Datum: centre line (x), product's bottom (z), foremost point (y, backward); mm.
- Job: upper front of an outdoor wall inverter; carries the controls. 30,000 a year.
- Inner lid: face at y 15; screws come from behind at (±54, 222) and (±54, 324). A 3 mm foam ring on it, middle line 122 x 123 about z 273, is squeezed to 2.
- Metal flange, rear face y 22: slots 12.5 x 5 at (±126.5, 542) and 5.8 x 4.2 at (±146.8, 538.6).
- Side trims: edges at x ±161 at mid-height, backs near y 8.5.
- Lower cover: seam of radius 850, lowest at z 206. Its wedges, 1.5 thick, reach 4.2 above the seam behind this cover at x ±72, ±84.5, ±101.5, ±120.5 and ±149.5.
- Knob: 70 across, z 386. Its flange, 78 across with its front at y 11.5, is trapped behind the cover.
- Six keys 21 x 9.5: x 0 and ±23.8, z 240.3 and 252.7. Behind them lies a rubber keymat 78 x 31 about z 246.5, its rim's front at y 11.5. A 3 mm foam ring between rim and cover, middle line 75 x 28, is squeezed to 2.
- Display frame: 67.5 x 56.5, z 292.
- Light bars: 33 x 5.5 at (±17.8, 221.7).
- Display board: front at y 12.5, screws at x ±42, z 233, 260 and 325.
- Sun, rain, −20 to 50 °C.

The cover joins many parts at fixed depths, so one moulding carries every seat. Light-stabilised PC-ABS V0 suits sun and electrical use; the wall is 2.5 mm.

- Controls sit in a recess 5 deep, so keys standing 1 mm proud of its floor stay behind the front.
- The knob's hole is 74, leaving 2 mm all round.
- Two hooks with 1.2 mm barbs catch behind the flange with 0.3 mm play. Tongues reach 3.5 mm behind the trims. Four bosses take screws from behind, so none shows.
- Two round 3.2 mm pegs stand in the level slots. They limit the height but leave about 1.3 mm each way for width. Over 147 mm and 40 K, plastic outgrows aluminium by about 0.3 mm. In height the upper screws hold the cover too, 215 mm below the pegs: there it is about 0.4 mm, and 4 mm pegs, with only 0.15 mm each way, would be bent. At 3.2 mm they have 0.55 mm each way, and the barbs still hold by 0.65 mm. In the cold the hooks come down on their slots' lower edges after 0.1 mm and spring by the other 0.3 mm, a quarter of what they spring to snap in.
- A wall 124 x 125 round the display ends at y 13 and squeezes the foam to 2 mm.

The 1.7 mm pilots for the display screws are tight; try them on the first mouldings.

The model, in FreeCAD:

```python
"""Upper cover."""

import math
import FreeCAD as App
import Part
from FreeCAD import Vector

HEIGHT = 563
SIDES = (-1, 1)
DRAFT, RIB_DRAFT, SHUT_OFF = 1, 0.6, 3  # degrees; the last is for the inside of the top skirt
ROOT_R = 0.5  # at the feet of ribs and bosses


def both(*points):
    """Points (x, z) on the left and on the right."""
    return [(side * x, z) for side in SIDES for x, z in points]


def row(count, pitch, middle=0):
    return [middle + pitch * (k - (count - 1) / 2) for k in range(count)]


def grid(xs, ys=(0,)):
    return [(x, y) for x in xs for y in ys]


def slope(degrees):
    return math.tan(math.radians(degrees))


def sag(x, radius):
    """How far an arc has left its tangent, x from the apex."""
    return math.copysign(abs(radius) - math.sqrt(radius**2 - x**2), radius)


FASCIA_DEPTH, WALL, RIB, SEAM_GAP, EDGE_R, INSIDE_R = 26.5, 2.5, 1.5, 0.5, 1, 0.8
CROWN_R, TOP_R, BOTTOM_R, SEAM_R = 2400, -1150, 1035, 850
SEAM_Z, SKIRT_DRAFT, ACROSS = 206, 1.5, (-180, 180)
SKIRT_RIM = 2.2  # the skirts thicken from the rim to the face
PANEL_EDGE = [(149.7, -5), (161, 281), (165.7, 570)]  # arc between covers and trim
TONGUE_Y, TONGUE_T, TONGUE_Z, TONGUE_REACH = 9.3, 2, (230, 535), 3.5
LIP_HALF, LIP_REACH, LIP_T = (55, 62), 3.5, 2
RIM_GAPS = ((72, 3), (93, 20), (135, 32))  # middle and width; the outer one is widened to let the hooks' slide out
GUSSETS = row(8, 36.5)
COVER_RIB_X = 91
COVER_RIB_Z = (230, 512)
RECESS_Y, RECESS_BLEND = 5, 3
RECESS_MOUTH = (52.5, 57, 217, 439, 17)  # half width below and above, bottom, top, corner radius
RECESS_FLOOR = (46, 49.5, 225, 431, 10)
RECESS_ARCS = (420, -300)
KNOB_Z = 386
KNOB_HOLE = 74
KNOB_TURN = 45
MARK_R, MARK, MARK_DEPTH, KNOB_COLLAR = 44, (0.8, 4.5), 0.3, 3.5
WINDOW, WINDOW_Z, CONTROLS_R = (67.5, 56.5), 292, 1.5
KEY = (21, 9.5)
KEYS_Z = 246.5
KEYS = [(x, z) for z in row(2, -12.4) for x in row(3, 23.8)]
KEYMAT = (78, 31, 1)
KEYPAD_GASKET = (KEYMAT[0] - 3, KEYMAT[1] - 3, 2.5, 3)  # presses the keymat's rim: middle line, corner radius, width
LIGHT_BAR, LIGHT_X, LIGHT_Z, LIGHT_TILT = (33, 5.5), 17.8, 221.7, 2
DISPLAY_Y = 12.5
DISPLAY_Z = 273
BACKER_HOLES = grid(row(2, 84), row(2, 27))
BACKER_SCREWS, SCREEN_SCREWS = [(x, KEYS_Z + z) for x, z in BACKER_HOLES], both((42, 325))
DISPLAY_SCREWS, DISPLAY_BOSS = BACKER_SCREWS + SCREEN_SCREWS, (5.2, 1.7, 5.7)  # bosses: outside, hole and its depth
SEAL_WALL = (124, 125)
SEAL_WALL_R = 7
SEAL_WALL_T = 1.8
COVER_BOSSES, COVER_BOSS = both((54, 222), (54, 324)), (7.5, 2.9, 11.5)
TUB_Z, CORNER_X, CORNER_Z = 286, 128.5, 205
TUB_T = 2
FLANGE_Y = 20
FLANGE_R = 57.5
SCREW_R = 51
LID_T = 1.5
PLATEAU_Y = 15
LID_Y = FLANGE_Y - LID_T
FOAM_GAP = 2


def on_flange(angle):
    """A point on the line of screws round a corner of the tub."""
    a = math.radians(angle)
    return CORNER_X + SCREW_R * math.cos(a), TUB_Z + math.copysign(CORNER_Z, angle) + SCREW_R * math.sin(a)


HOOKS = both((126.5, TUB_Z + CORNER_Z + SCREW_R))
HOOK_SLOT = (12.5, 5)
HOOK_CATCH, HOOK_BARB, HOOK_LEAD, HOOK_W, HOOK_T = FLANGE_Y + TUB_T + 0.3, 1.2, (0.8, 3.3), 11.5, 2
PEGS = both(on_flange(69))
PEG_D = 3.2  # leaves 0.55 above and below in the slots, for the cover outgrows the flange by 0.4
PEG_FOOT = 9


def front(y):
    """The plane at depth y as seen from the front: its x and y are the product's x and z."""
    return App.Placement(Vector(0, y, 0), App.Rotation(Vector(1, 0, 0), 90))


def facing(x, y, z):
    """A place whose z points to the viewer."""
    return App.Placement(Vector(x, y, z), App.Rotation(Vector(1, 0, 0), 90))


def backing(x, y, z):
    """A place whose z points to the wall."""
    return App.Placement(Vector(x, y, z), App.Rotation(Vector(1, 0, 0), -90))


def put(shape, place):
    return shape.transformed(place.toMatrix())


def nearest(shapes, point):
    vertex = Part.Vertex(point)
    return min(shapes, key=lambda shape: shape.distToShape(vertex)[0])


def outline(*arcs):
    """A closed wire along arcs of three points each, with straight lines between them."""
    arcs = [[Vector(*point) for point in arc] for arc in arcs]
    edges = []
    for arc, following in zip(arcs, arcs[1:] + arcs[:1]):
        edges.append(Part.Arc(*arc).toShape())
        if (following[0] - arc[2]).Length > 1e-6:
            edges.append(Part.makeLine(arc[2], following[0]))
    return Part.Wire(edges)


def rounded(w, h, r, at=(0, 0)):
    x, y = w / 2, h / 2
    if r:
        s = r * (1 - math.sqrt(0.5))
        wire = outline([(x - r, -y), (x - s, s - y), (x, r - y)],
                       [(x, y - r), (x - s, y - s), (x - r, y)],
                       [(r - x, y), (s - x, y - s), (-x, y - r)],
                       [(-x, r - y), (s - x, s - y), (r - x, -y)])
    else:
        wire = Part.makePolygon([Vector(-x, -y), Vector(x, -y), Vector(x, y), Vector(-x, y), Vector(-x, -y)])
    return wire.translated(Vector(at[0], at[1], 0))


def span(x0, x1, y0, y1):
    return rounded(abs(x1 - x0), abs(y1 - y0), 0, ((x0 + x1) / 2, (y0 + y1) / 2))


def prism(sketch, y0, y1):
    """A front view, from depth y0 to y1."""
    return Part.Face(put(sketch, front(y0))).extrude(Vector(0, y1 - y0, 0))


def tapered(near, y0, far, y1):
    """A drafted body between two front views."""
    return Part.makeLoft([put(near, front(y0)), put(far, front(y1))], True, True)


def block(w, h, r, height, draft=DRAFT):
    """A drafted block that stands on z = 0."""
    lean = height * slope(draft)
    top = rounded(w - 2 * lean, h - 2 * lean, r and r - lean)
    return Part.makeLoft([rounded(w, h, r), top.translated(Vector(0, 0, height))], True, True)


def post(d, height, draft=DRAFT):
    return Part.makeCone(d / 2, d / 2 - height * slope(draft), height)


def sharp_edges(body):
    """The edges along which two faces meet in a sharp inside corner."""
    seen, edges = {}, []
    for face in body.Faces:
        surface = face.Surface
        for edge in face.Edges:
            if edge.Degenerated:
                continue
            middle = edge.getParameterByLength(edge.Length / 2)
            normal = face.normalAt(*surface.parameter(edge.valueAt(middle)))
            along = edge.tangentAt(middle) * (-1 if edge.Orientation == "Reversed" else 1)
            known = seen.setdefault(edge.hashCode(), [])
            for other, first in known:
                if other.isSame(edge) and first.cross(normal).dot(along) > 0.4:
                    edges.append(edge)
            known.append((edge, normal))
    return edges


def corner_arc(a, b, apex, radius, r):
    """Rounds the corner between the line from a up to b and an arc that bulges outwards; runs from line to arc."""
    along = (b - a).normalize()
    inward = Vector(-along.y, along.x, 0)
    middle = Vector(0, apex + radius, 0)
    start = a + inward * r - middle
    d = start.dot(along)
    root = math.sqrt(d**2 - start.dot(start) + (abs(radius) - r) ** 2)
    out = start + along * (-d - math.copysign(root, radius))
    centre = middle + out
    to_line, to_arc = inward * -1, out * (1 / out.Length)
    return [centre + to_line * r, centre + (to_line + to_arc).normalize() * r, centre + to_arc * r]


def band(low, low_r, high, high_r, half_low=175, half_high=175, corner=0):
    """A front view between two arcs, each given by its apex and radius."""
    a, b = (half_low, low + sag(half_low, low_r)), (half_high, high + sag(half_high, high_r))
    if not corner:
        return outline([(-a[0], a[1]), (0, low), a], [b, (0, high), (-b[0], b[1])])
    a, b = Vector(*a), Vector(*b)
    right = [corner_arc(a, b, low, low_r, corner)[::-1], corner_arc(a, b, high, high_r, corner)]
    left = [[Vector(-point.x, point.y, 0) for point in arc[::-1]] for arc in right[::-1]]
    return outline([left[1][2], (0, low), right[0][0]], *right, [right[1][2], (0, high), left[0][0]], *left)


def panel(grow):
    """The field between the trims, wider by grow on each side."""
    right = [(x + grow, z) for x, z in PANEL_EDGE]
    left = [(-x, z) for x, z in right[::-1]]
    return outline(right, left)


def crown(depth):
    """All that lies between the crowned face, moved back by depth, and the back of the fascia."""
    arc = [Vector(x, depth + sag(x, CROWN_R), -10) for x in row(3, ACROSS[1])]
    back = [arc[2], Vector(arc[2].x, FASCIA_DEPTH, -10), Vector(arc[0].x, FASCIA_DEPTH, -10), arc[0]]
    wire = Part.Wire([Part.Arc(*arc).toShape(), *Part.makePolygon(back).Edges])
    return Part.Face(wire).extrude(Vector(0, 0, HEIGHT + 20))


def skirted(sketch, draft=SKIRT_DRAFT):
    """A front view drawn forward from the back of the fascia, with the draft of the top skirt."""
    return Part.Face(put(sketch, front(FASCIA_DEPTH))).extrude(Vector(0, -1, -slope(draft)) * (FASCIA_DEPTH + 2))


def cover_ends(inset, draft=SKIRT_DRAFT):
    return skirted(band(inset, BOTTOM_R, HEIGHT - inset, TOP_R), draft)


def cover_sides(inset=0):
    return tapered(panel(-SEAM_GAP - inset), -1, panel(-0.1 - inset), FASCIA_DEPTH + 1)


def cover_share():
    """All that lies above the seam."""
    return prism(band(SEAM_Z + SEAM_GAP / 2, SEAM_R, HEIGHT + 5, TOP_R), -1, FASCIA_DEPTH + 1)


def cover_shell(rails):
    """The crowned face, skirt and side rails of the upper cover."""
    end = Vector(0, 0, HEIGHT)
    room = crown(WALL).common(cover_ends(SKIRT_RIM, SHUT_OFF))
    room = room.makeFillet(INSIDE_R, [nearest(room.Edges, end)]).cut(rails)
    shell = crown(0).common(cover_ends(0))
    shell = shell.makeFillet(EDGE_R, [nearest(shell.Edges, end)]).cut(room)
    return shell.common(cover_sides()).common(cover_share())


def recess(grow=0, sink=0):
    mouth, floor = [band(low - grow, RECESS_ARCS[0], high + grow, RECESS_ARCS[1], a + grow, b + grow, r + grow) for a, b, low, high, r in (RECESS_MOUTH, RECESS_FLOOR)]
    return tapered(mouth, sink - 0.1, floor, sink + RECESS_Y)


def cover_root(x):
    """The depth of the middle of a cover's wall."""
    return sag(x, CROWN_R) + WALL / 2


def cover_rib(x, z0, z1, end):
    """An upright rib from inside the cover's wall back to depth end."""
    root = cover_root(x)
    return put(block(RIB, z1 - z0, 0, end - root, RIB_DRAFT), backing(x, root, (z0 + z1) / 2))


inside, seal_y, between_rails = RECESS_Y + WALL, PLATEAU_Y - FOAM_GAP, row(2, 2 * PANEL_EDGE[0][0])


def feet(body):
    """The sharp inside corners between the rails."""
    return [e for e in sharp_edges(body) if between_rails[0] <= e.CenterOfMass.x <= between_rails[1]]


ribs = [cover_rib(side * COVER_RIB_X, *COVER_RIB_Z, PLATEAU_Y) for side in SIDES]
gussets = [cover_rib(x, TUB_Z + CORNER_Z + FLANGE_R + 0.5, HEIGHT + sag(x, TOP_R) - 1.5, FASCIA_DEPTH - 2) for x in GUSSETS]
collar = put(post(KNOB_HOLE + 4, KNOB_COLLAR + 0.5), backing(0, inside - 0.5, KNOB_Z))

rails = tapered(span(*ACROSS, *TONGUE_Z), 5, span(*ACROSS, TONGUE_Z[0] + 0.2, TONGUE_Z[1] - 0.2), TONGUE_Y + TONGUE_T)
rails = rails.cut(tapered(panel(-WALL - 0.1), 4, panel(0.1 - WALL), TONGUE_Y + TONGUE_T + 1))

# lie behind the trims' edges
tongues = prism(panel(TONGUE_REACH), TONGUE_Y, TONGUE_Y + TONGUE_T)
tongues = tongues.common(prism(span(*ACROSS, TONGUE_Z[0] + 1, TONGUE_Z[1] - 1), TONGUE_Y - 1, TONGUE_Y + TONGUE_T + 1))
tongues = tongues.cut(prism(panel(-RIB), TONGUE_Y - 1, TONGUE_Y + TONGUE_T + 1))

# sealing wall and bosses round the display
hidden = block(*SEAL_WALL, SEAL_WALL_R, seal_y, RIB_DRAFT)
hidden = hidden.cut(block(*[size - 2 * SEAL_WALL_T for size in SEAL_WALL], SEAL_WALL_R - SEAL_WALL_T, seal_y, -RIB_DRAFT))
hidden = put(hidden, backing(0, 0, DISPLAY_Z))
bosses = [put(post(COVER_BOSS[0], PLATEAU_Y), backing(x, 0, z)) for x, z in COVER_BOSSES]
bosses += [put(post(DISPLAY_BOSS[0], DISPLAY_Y), backing(x, 0, z)) for x, z in DISPLAY_SCREWS]
hidden = hidden.fuse(bosses).common(crown(WALL / 2)).cut(recess(0.3, WALL / 2))

# backs the middle of the lower cover's edge
lip = prism(band(SEAM_Z - LIP_REACH, SEAM_R, SEAM_Z + LIP_T, SEAM_R, *LIP_HALF), 2, 8)
lip = lip.cut(crown(WALL + LIP_T))
lip = lip.cut(prism(band(0, SEAM_R, SEAM_Z + SEAM_GAP / 2, SEAM_R), 0, 8).cut(crown(WALL + 0.2)))

# stiffens the edge; the lower cover's wedges pass its gaps
seam_rim = tapered(band(SEAM_Z + 0.6, SEAM_R, SEAM_Z + 0.9 + RIB, SEAM_R), 0, band(SEAM_Z + 0.85, SEAM_R, SEAM_Z + 0.65 + RIB, SEAM_R), PLATEAU_Y)
seam_rim = seam_rim.common(crown(WALL / 2)).common(cover_sides(SEAM_GAP))
seam_rim = seam_rim.cut([put(block(w, 50, 0, PLATEAU_Y, -DRAFT), backing(x, 0, SEAM_Z)) for x, w in [(0, 2 * LIP_HALF[1] - RIB), *both(*RIM_GAPS)]])

cover = cover_shell(rails).fuse(recess(0.6, WALL)).cut(recess()).removeSplitter()
rims = []
for at in ((0, RECESS_Y, WINDOW_Z), (COVER_RIB_X, 0, WINDOW_Z)):
    face = nearest(cover.Faces, Vector(*at))
    rims += min(face.Wires, key=lambda wire: wire.Length).Edges
cover = cover.makeFillet(RECESS_BLEND, rims)
cover = cover.makeFillet(RECESS_BLEND, feet(cover))
cover = cover.fuse(tongues).removeSplitter()
cover = cover.makeFillet(INSIDE_R, sorted(sharp_edges(cover), key=lambda edge: edge.Length)[-4:])
for standing in ([hidden], [*ribs, collar], gussets):
    cover = cover.fuse(standing).removeSplitter()
    cover = cover.makeFillet(ROOT_R, feet(cover))

added = [lip, seam_rim]
for x, z in HOOKS:  # barbs behind the tub's flange
    root, low, (land, tip) = cover_root(x), z - HOOK_SLOT[1] / 2, [HOOK_CATCH + length for length in HOOK_LEAD]
    hook = [(root, low - 0.1), (HOOK_CATCH, low + 0.1), (HOOK_CATCH, low - HOOK_BARB), (land, low - HOOK_BARB),
            (tip, low + HOOK_T - HOOK_BARB), (tip, low + HOOK_T - 0.2), (root, low + HOOK_T + 0.2), (root, low - 0.1)]
    hook = Part.Face(Part.makePolygon([Vector(x - HOOK_W, *point) for point in hook])).extrude(Vector(2 * HOOK_W, 0, 0))
    added.append(hook.common(put(block(HOOK_W, HOOK_W, 0, FASCIA_DEPTH), backing(x, root, z))))
for x, z in PEGS:
    root = cover_root(x)
    added.append(put(post(PEG_D + 0.2, FLANGE_Y + TUB_T + 0.5 - root, RIB_DRAFT), backing(x, root, z)))
    added.append(put(block(PEG_FOOT, RIB, 0, LID_Y - root, RIB_DRAFT), backing(x, root, z)))
w, h, r = KEYPAD_GASKET[:3]
outer, inner = [prism(rounded(w + t, h + t, r + t / 2, (0, KEYS_Z)), inside, DISPLAY_Y - KEYMAT[2] - FOAM_GAP) for t in (SEAL_WALL_T, -SEAL_WALL_T)]
added.append(outer.cut(inner))  # carries the keypad's gasket
cover = cover.fuse(added).removeSplitter()

holes = [put(post(KNOB_HOLE, 10), backing(0, RECESS_Y - 1, KNOB_Z))]
openings = [rounded(WINDOW[0] + 0.3, WINDOW[1] + 0.3, CONTROLS_R + 0.1, (0, WINDOW_Z))]
openings += [rounded(KEY[0] + 0.5, KEY[1] + 0.5, CONTROLS_R + 0.25, (x, KEYS_Z + z)) for x, z in KEYS]
for side in SIDES:
    tilted = App.Placement(Vector(side * LIGHT_X, LIGHT_Z, 0), App.Rotation(Vector(0, 0, 1), side * LIGHT_TILT))
    openings.append(put(rounded(LIGHT_BAR[0] + 0.1, LIGHT_BAR[1] + 0.1, CONTROLS_R + 0.05), tilted))
holes += [prism(opening, -0.5, inside + 0.5) for opening in openings]
# a bar for on and a ring for off
holes.append(prism(rounded(*MARK, 0, (0, KNOB_Z - MARK_R)), RECESS_Y, RECESS_Y + MARK_DEPTH))
turn = math.radians(KNOB_TURN)
ring = Part.makeCylinder(MARK[1] / 2, MARK_DEPTH).cut(Part.makeCylinder(MARK[1] / 2 - MARK[0], MARK_DEPTH))
holes.append(put(ring, backing(MARK_R * math.sin(turn), RECESS_Y, KNOB_Z - MARK_R * math.cos(turn))))
for places, y, (_, *hole) in ((COVER_BOSSES, PLATEAU_Y, COVER_BOSS), (DISPLAY_SCREWS, DISPLAY_Y, DISPLAY_BOSS)):
    holes += [put(post(*hole, RIB_DRAFT), facing(x, y, z)) for x, z in places]

result = cover.cut(holes)
Part.show(result)
```
